Two of these per robot, 2,000 a year: a toothed-belt pulley for the end of a 17 mm shaft in the wrist. z = 0 is the face that it butts against: a ball bearing's inner ring on one, a spacer 23 mm across on the other.

The shaft is plain, 17 mm, to z = 4. A spline of module 0.8 with 19 teeth is full from 13 to 22.5, where the shaft ends in an M6 thread. The screw has a 22 mm washer, 2 thick.

The belt is 16 mm AT5 and runs 1:1 with a 45-tooth pulley. It arrives with a twist, so it pulls sideways. Separate side rings, 60 bore, 78 outside and 2.5 thick, are pressed on to hold it. On the first, another pulley's end face, 60 across, also lies at z = 0 and turns at its own speed. Peak torque is 26 N m.

1:1 fixes 45 teeth, 70.4 mm outside. Bar with AT5 teeth already hobbed along it is turned to shape, which avoids cutting teeth one pulley at a time. C45 is strong enough: 26 N m on the 7.6 mm spline radius is 180 N a tooth.

The teeth are 20 mm wide, so the 16 mm belt can wander a little before it touches a ring. Each end is turned down to a 60 mm seat for its ring, below the tooth grooves.

A boss of 23 mm, 1.5 long, touches only the inner ring or the spacer, and keeps the rest clear of the neighbouring pulley. The bore starts as a 17 mm pilot, which centres the pulley, and goes on as a broached spline. It ends in a 23 mm recess at z = 23. The washer bears there, 0.5 mm beyond the shaft's end, so the screw really clamps the pulley.

CAD program (CadQuery, mm):

```python
"""Shaft pulley."""

import math
import cadquery as cq

RING_SEAT = 60.08
PULLEY_D = 70.4
PULLEY_COUNT = 45
HEIGHT = 26.5
EDGE = 0.3

MODULE, COUNT, BACKLASH = 0.8, 19, 0.1
SPLINE_PLAY = 0.01  # the play on each flank
BORE = MODULE * (COUNT - 2) + 0.1  # Of the hub, before its spline is broached.


def polar(radius, angle):
    return radius * math.cos(math.radians(angle)), radius * math.sin(math.radians(angle))


def half_tooth(radius):
    """Half the angle that a 20 degree involute tooth takes up at this radius."""
    pressure = math.radians(20)
    pitch_r = MODULE * COUNT / 2
    roll = math.acos(min(1, pitch_r * math.cos(pressure) / radius))
    return math.degrees((math.pi * MODULE / 2 - BACKLASH) / (2 * pitch_r) + math.tan(pressure) - pressure - math.tan(roll) + roll)


def toothed(root, tip, play=0):
    """The corners of a gear or spline, one tooth on +X; root and tip are in modules from the pitch circle."""
    radii = [MODULE * (COUNT / 2 + h) for h in (root, -0.5, 0.25, tip)]
    side = [(r, half_tooth(r) + math.degrees(play / r)) for r in radii]
    tooth = [(r, -a) for r, a in side] + side[::-1]
    return [polar(r, a + 360 * k / COUNT) for k in range(COUNT) for r, a in tooth]


seat, rim, bore = RING_SEAT / 2, PULLEY_D / 2, BORE / 2

# The corners (radius, z) of the outside and the bore, their standing edges chamfered
outside = [
    (11.5 - EDGE, 0), (11.5, EDGE), (11.5, 1.5),
    (seat - EDGE, 1.5), (seat, 1.5 + EDGE), (seat, 4),
    (rim - EDGE, 4), (rim, 4 + EDGE), (rim, 24 - EDGE), (rim - EDGE, 24),
    (seat, 24), (seat, HEIGHT - EDGE), (seat - EDGE, HEIGHT),
]
inside = [
    (8.5 + EDGE, 0), (8.5, EDGE), (8.5, 5),
    (bore + EDGE, 5), (bore, 5 + EDGE), (bore, 23 - EDGE), (bore + EDGE, 23),
    (11.5, 23), (11.5, HEIGHT - EDGE), (11.5 + EDGE, HEIGHT),
]
body = cq.Workplane("XZ").polyline(outside + inside[::-1]).close().revolve(360, (0, 0), (0, 1))

# one flank, from above the rim to the floor: (radius, half width)
side = [(rim + 4, 3.8), (rim - 0.04, 3.8), (rim - 0.04, 1.845), (rim - 1.1, 1.35)]
corners = side + [(x, -y) for x, y in side[::-1]]
groove = (
    cq.Sketch()
    .polygon(corners + corners[:1])
    .vertices(cq.selectors.BoxSelector((rim - 0.1, -2, -1), (rim + 0.1, 2, 1)))
    .fillet(0.7)
    .reset()
    .vertices("<X")
    .fillet(0.5)
    .reset()
)
tool = cq.Workplane("XY", origin=(0, 0, 4)).placeSketch(groove).extrude(20).val()
grooves = [tool.rotate((0, 0, 0), (0, 0, 1), 360 * k / PULLEY_COUNT) for k in range(PULLEY_COUNT)]
body = cq.Workplane(obj=body.val().cut(*grooves))

spline = cq.Workplane("XY").polyline(toothed(-1, 1.2, SPLINE_PLAY)).close().extrude(HEIGHT)

result = body.cut(spline)
```
